- What it is for: the lower half of a drone's hollow boom, with the bowl that houses the motor.
- Datum: radius r from the aircraft's centre; mm. The boom runs from its joint at r 351 to its tip at r 840, with the rotor's axis at r 745.
- Upper half: 1.4 thick, bonded on along the boom's widest line, which is 70 wide along the arm and 126 at the motor. Two carbon strips, 8 × 1.5, are bonded under its back from r 400 to 690.
- An aluminium truss, 12 wide, stands inside up to r 442. Two M3 tie screws come down through 8.5 holes in it, near r 400 and 430.
- Two carbon rods, 4 × 4 × 320, lie on the floor from r 390, splaying outward by 3°. Their last 40 reach into the bowl, where they are bonded to the plate behind the motor.
- Motor: 89 across. A rim, 131 × 114, is bonded on under the bowl's mouth of 125 × 108 and closes it from below; its throat, up to 102 across, stands in the bowl round the motor.
- One lamp lead leaves at the outer end.
- Rotor thrust is 120 N; truss, rods and strips take most of the bending.
- Outdoors, in rain. 360 a year, a third of them red.

At 360 a year, with one shape for every arm, a mould is worth its price, and glass-filled nylon gives a thin, closed skin. The truss, the rods and the upper half's strips carry the bending, so the wall can be 1.4 mm.

The parting follows the boom's widest line, so the half draws straight down out of the tool. A lip, 4 mm high and 1.5 mm thick, stands inside the upper half with 0.1 mm for adhesive. It stops where the bowl begins.

Two tapered posts rise about 17 mm from the floor, through the truss's holes. They key the shell to the metal, and their tops take M3 inserts for the tie screws. Small cones stand beside each rod and hold it to its splayed line while the bond cures.

The bowl is moulded in one with the arm, which saves a joint at the motor. The lamp lead's 4 mm hole lies at an angle to the draw, so it is drilled afterwards.

The part in FreeCAD (millimetres):

```python
"""Boom lower, drawn in the rotor's frame: the origin is the middle of the propeller's hub, at r 745; x runs outward,
and z up along the rotor's axis, whose top leans 3 degrees toward the aircraft's centre."""

import math
import FreeCAD as App
import Part
from FreeCAD import Vector

ROTOR_R, ROTOR_Z, ROTOR_TILT = 745, 656, 3
GLUE = 0.1
DRAFT = 0.7
BACK_W, CREASE_W, KEEL_W, RISER_CREASE = 18, 35, 21, 40
RISER_DEPTH, RISER_LEAN, BELT = 50, 35, 3
BOOM_WALL = 1.4
LAP_T, LAP_H = 1.5, 4  # lip of the lower shells, inside the upper ones
BOOM_ROWS = [(342, 752, 379.5, 722, 18, 0.5, 35, 39, 21), (354, 769, 381, 723.5, 18, 0.8, 35, 39, 21), (363, 779, 383, 724.5, 18, 1, 35, 44, 21),
             (376, 783, 387, 725, 18, 1.2, 35, 52, 21), (400, 781, 402, 725, 18, 1.5, 35, 59, 21), (450, 776, 450, 722, 18, 1.5, 35, 66, 20),
             (540, 766, 540, 717, 18, 1.5, 34, 54, 19), (590, 761, 590, 714, 18, 2, 34, 45, 18), (625, 755, 625, 711, 19, 2.5, 35, 38, 19),
             (670, 746, 670, 706, 23, 4, 45, 44, 26), (710, 739, 710, 702, 29, 5, 57, 50, 38), (750, 732, 750, 698, 33, 5, 63, 52, 44),
             (785, 726, 785, 696, 31, 4, 58, 54, 40), (812, 722, 812, 696, 25, 3, 44, 57, 28), (828, 719, 828, 701, 20, 2, 31, 55, 19),
             (835.5, 717.5, 836, 707, 16, 1, 23, 52, 16), (839.7, 715.5, 840, 710, 13, 0.5, 17, 50, 13)]
POD_RIM = [(-58, 0), (-50, 26), (-28, 47), (0, 54), (28, 49), (52, 32), (67, 0)]  # half outlines about the rotor's axis
POD_TOP = [(-92, 0), (-79, 26), (-44, 49), (3, 61), (40, 55), (70, 37), (88, 0)]
POD_TOP_Z, POD_TOP_SLOPE = 722, 7
RIM_Z1 = 27
LAMP_Z = 32.5
LAMP_X = 73
LAMP_LEAN = 45
TRUSS_W = 12
BOOM_TRUSS_R = 442
BOOM_TIES, BOOM_POST_H = ((-339, 141.5), (-310, 137)), 24  # in the rotor's frame
KEY_HOLE, TIE_L, TIE_GRIP, INSERT_L = 8.5, 40, 4.5, 6
STRINGER_BOND = 0.15
STRINGER_Y = TRUSS_W / 2 + STRINGER_BOND
KEEL_ROD_W, KEEL_R, KEEL_Z, KEEL_LEAN = 4, 390, 727.6, 3.4  # the inner end of its underside, and its fall
KEEL_BOW_R = 3000  # sprung outward, past the speed controller
PIP_D, PIP_TIP_D, PIP_H, KEEL_PIPS = 2, 1.6, 2.2, ((55, 1), (200, -1))  # they locate the stringers; on the keel: along the rod, and on which side
JOINT_R, JOINT_Z, JOINT_TILT = 351, 722, 14
FLANGE_H = 4


def cos(a):
    return math.cos(math.radians(a))


def tan(a):
    return math.tan(math.radians(a))


def frame(x, z, tilt):
    """A frame at (x, 0, z), turned about y."""
    return App.Placement(Vector(x, 0, z), App.Rotation(Vector(0, 1, 0), tilt))


JOINT = frame(JOINT_R, JOINT_Z, JOINT_TILT)
MOTOR = frame(ROTOR_R, ROTOR_Z, -ROTOR_TILT)
LAMP = frame(LAMP_X, LAMP_Z, 90 + LAMP_LEAN)
KEEL = MOTOR.inverse() * frame(KEEL_R, KEEL_Z, KEEL_LEAN)
LAP_SHIFT = Vector(-LAP_H / 2, 0, LAP_H)
SKEW = tan(RISER_LEAN - JOINT_TILT)


def at(place, x=0, y=0, z=0):
    """Where a point of that frame lies."""
    return place.multVec(Vector(x, y, z))


def mirrored(half):
    """The whole outline from its half at +x."""
    return half + [(-x, y) for x, y in half[::-1] if x]


def eased(corners, cuts, belts=()):
    """A closed wire through the corners, each blended over its length in cuts; the sides that start at the corners in belts keep more of their straight."""
    edges, ends = [], []
    for k, (p, cut) in enumerate(zip(corners, cuts)):
        sides = corners[k - 1] - p, corners[(k + 1) % len(corners)] - p
        ends.append([p + side * min(cut / side.Length, 0.27 if start in belts else 0.42) for side, start in zip(sides, (k - 1, k))])
    for k, p in enumerate(corners):
        blend = Part.BezierCurve()
        blend.setPoles([ends[k][0], p, ends[k][1]])
        edges += [blend.toShape(), Part.LineSegment(ends[k][1], ends[(k + 1) % len(corners)][0]).toShape()]
    return Part.Wire(edges)


def inset(points, wall):
    """An anticlockwise polygon, moved in by a wall."""
    out = []
    for k, (x, y) in enumerate(points):
        (ax, ay), (bx, by) = points[k - 1], points[(k + 1) % len(points)]
        la, lb = math.hypot(x - ax, y - ay), math.hypot(bx - x, by - y)
        na, nb = ((ay - y) / la, (x - ax) / la), ((y - by) / lb, (bx - x) / lb)
        f = wall / (1 + na[0] * nb[0] + na[1] * nb[1])
        out.append((x + (na[0] + nb[0]) * f, y + (na[1] + nb[1]) * f))
    return out


def faired(rows, between):
    """Rows at about even steps, on curves that pass through the given ones and never overshoot them."""
    steps = [math.dist(a, b) for a, b in zip(rows, rows[1:])]
    rates = [[(v - u) / h for u, v in zip(a, b)] for a, b, h in zip(rows, rows[1:], steps)]
    slopes = [rates[0], *([2 * p * q / (p + q) if p * q > 0 else 0 for p, q in zip(a, b)] for a, b in zip(rates, rates[1:])), rates[-1]]
    out = []
    for k, h in enumerate(steps):
        count = max(round(h / between), 1)
        for t in (i / count for i in range(count)):
            out.append([(1 + 2 * t) * (1 - t) ** 2 * a + t * (1 - t) ** 2 * h * p + t * t * (3 - 2 * t) * b + t * t * (t - 1) * h * q
                        for a, b, p, q in zip(rows[k], rows[k + 1], slopes[k], slopes[k + 1])])
    return out + [rows[-1]]


def arm_section(row, wall):
    """The six-sided section of the boom, with a narrow belt at the crease, in the rotor's frame."""
    r1, z1, r0, z0, back, crown, waist, share, keel = row
    up = Vector(r1 - r0, 0, z1 - z0)
    high = up.Length
    up.normalize()
    crease, belt = high * (1 - share / 100), min(BELT, high / 4)
    points = inset(mirrored([(keel, 0), (waist, crease - belt), (waist, crease + belt), (back, high - crown), (0, high + crown / 3)]), wall)
    cuts = [4 - wall / 2] * 4
    corners = [MOTOR.inverse().multVec(Vector(r0, y, z0) + up * h) for y, h in points]
    return eased(corners, cuts + [high] + cuts, (1, len(corners) - 3))


def crease_of(row):
    r1, z1, r0, z0, share = *row[:4], row[7] / 100
    return (r1 + (r0 - r1) * share, z1 + (z0 - z1) * share)


def riser_row(height, crown):
    """The riser's section at that height in the joint's frame."""
    back, keel = (at(JOINT, SKEW * height + side * RISER_DEPTH / 2, 0, height) for side in (-1, 1))
    return (back.x, back.z, keel.x, keel.z, BACK_W, crown, CREASE_W, RISER_CREASE, KEEL_W)


def boom_rows():
    return faired([riser_row(FLANGE_H, 0.5), *BOOM_ROWS], 10)


def boom_skin(wall=0):
    """The boom without its pod, in the rotor's frame; with a wall, the room inside it."""
    rows = boom_rows()
    if wall:
        tip = lambda r: r - wall * max(r - 790, 0) / 50
        rows = [(tip(row[0]), row[1], tip(row[2]), *row[3:]) for row in rows[:-1]]
    return Part.makeLoft([arm_section(row, wall) for row in rows], True, False, False, 8)


def egg(half, grow):
    return inset(half[::-1] + [(x, -y) for x, y in half[1:-1]], -grow)


def loop(points):
    curve = Part.BSplineCurve()
    curve.interpolate(Points=points, PeriodicFlag=True, Parameters=[float(k) for k in range(len(points) + 1)])
    return Part.Wire([curve.toShape()])


def pod_skin(grow=0):
    """The bowl under the boom's end, in the rotor's frame."""
    rim = [Vector(x, y, RIM_Z1) for x, y in egg(POD_RIM, grow)]
    top = [at(MOTOR.inverse(), ROTOR_R + x, y, POD_TOP_Z - x * tan(POD_TOP_SLOPE)) for x, y in egg(POD_TOP, grow)]
    return Part.makeLoft([loop(rim), loop(top)], True, True)


def boom_side():
    """The lower side of the boom's parting: along its end, then along the crease to the tip."""
    points = [Vector(r, 0, z) for r, z in map(crease_of, boom_rows())]
    tip = points[-1] + Vector(4, 0, 0.5)
    crease = Part.BSplineCurve()
    crease.interpolate(points + [tip])
    a, b = at(JOINT, -120, 0, FLANGE_H), tip + Vector(100, 0, 0)
    corners = [tip, b, Vector(b.x, 0, JOINT_Z - 200), Vector(a.x, 0, JOINT_Z - 200), a]
    rim = Part.Wire([Part.LineSegment(a, points[0]).toShape(), crease.toShape(),
                     *(Part.LineSegment(p, q).toShape() for p, q in zip(corners, corners[1:]))])
    half_width = 150
    face = Part.Face(rim).translated(Vector(0, -half_width, 0))
    return face.extrude(Vector(0, 2 * half_width, 0)).transformed(MOTOR.inverse().toMatrix())


def tie_features(ties, post):
    """The shell's keys, which stand in the truss, and the holes in them."""
    root, taper, keys = KEY_HOLE / 2 - 0.08, tan(DRAFT), []
    for x, head in ties:
        key = Part.makeCone(root, root - post * taper, post, Vector(0, 0, -post))
        hole = Part.makeCylinder(2, INSERT_L, Vector(0, 0, -INSERT_L))
        core = Part.makeCone(1.5, 1.7, post - 7, Vector(0, 0, 7 - post))
        keys.append(key.cut(hole).cut(core).translated(Vector(x, 0, head - TIE_L + TIE_GRIP)))
    return keys


def keel_bow(along):
    """A point of the keel rod's bow, which follows a straight along the truss's chord."""
    straight = BOOM_TRUSS_R - KEEL_R
    turn = (along - straight) / KEEL_BOW_R
    return Vector(straight + KEEL_BOW_R * math.sin(turn), KEEL_BOW_R * (1 - math.cos(turn)), 0)


def stringer_pips():
    """Cones beside the stringers, inside the boom shell."""
    off, root = PIP_D / 2 + STRINGER_BOND, BOOM_WALL / 2 + STRINGER_BOND
    beside = [keel_bow(along) + Vector(0, out * (KEEL_ROD_W / 2 + off), 0) for along, out in KEEL_PIPS]
    spots = [at(KEEL, p.x, s * (STRINGER_Y + KEEL_ROD_W / 2 + p.y)) for p in beside for s in (1, -1)]
    return [Part.makeCone(PIP_D / 2, PIP_TIP_D / 2, root + PIP_H, spot - Vector(0, 0, root)) for spot in spots]


def boom_features():
    """Keys and pips inside the boom shell."""
    skin = boom_skin(BOOM_WALL / 2)
    return [solid.common(skin) for solid in tie_features(BOOM_TIES, BOOM_POST_H)] + stringer_pips()


def boom_lap(below):
    """The lower shell's lip, and the room inside that shell."""
    crease = [(at(MOTOR.inverse(), r, 0, z), row[6]) for row in boom_rows() for r, z in [crease_of(row)]]

    def plan(z):
        half = [Vector(p.x, waist - BOOM_WALL - GLUE - LAP_T + (z - p.z) * tan(DRAFT), z) for p, waist in crease if p.x < POD_TOP[0][0]]
        end = half[-1].x - z * tan(DRAFT)  # the lip ends where the pod begins
        left = [Vector(-440, half[0].y, z), *half[4:-1:4], Vector(end, half[-1].y, z), Vector(end, 90, z), Vector(120, 90, z)]
        return Part.makePolygon(left + [Vector(p.x, -p.y, z) for p in left[::-1]] + left[:1])

    inner = Part.makeLoft([plan(10), plan(170)], True, True)
    lip = boom_skin(BOOM_WALL + GLUE).common(below.translated(LAP_SHIFT)).cut(inner)
    return lip, boom_skin(BOOM_WALL).common(inner)


def pod_room():
    return pod_skin(-BOOM_WALL / cos(25))


below = boom_side()
lip, room = boom_lap(below)
shell = boom_skin().fuse(pod_skin()).common(below)
shell = shell.cut(room).cut(pod_room())
shell = shell.fuse([*boom_features(), *lip.Solids]).removeSplitter()
start, end = at(LAMP, z=2), at(LAMP, z=-6)
shell = shell.cut(Part.makeCylinder(2, (end - start).Length, start, end - start))  # lamp lead

result = shell
Part.show(result)
```
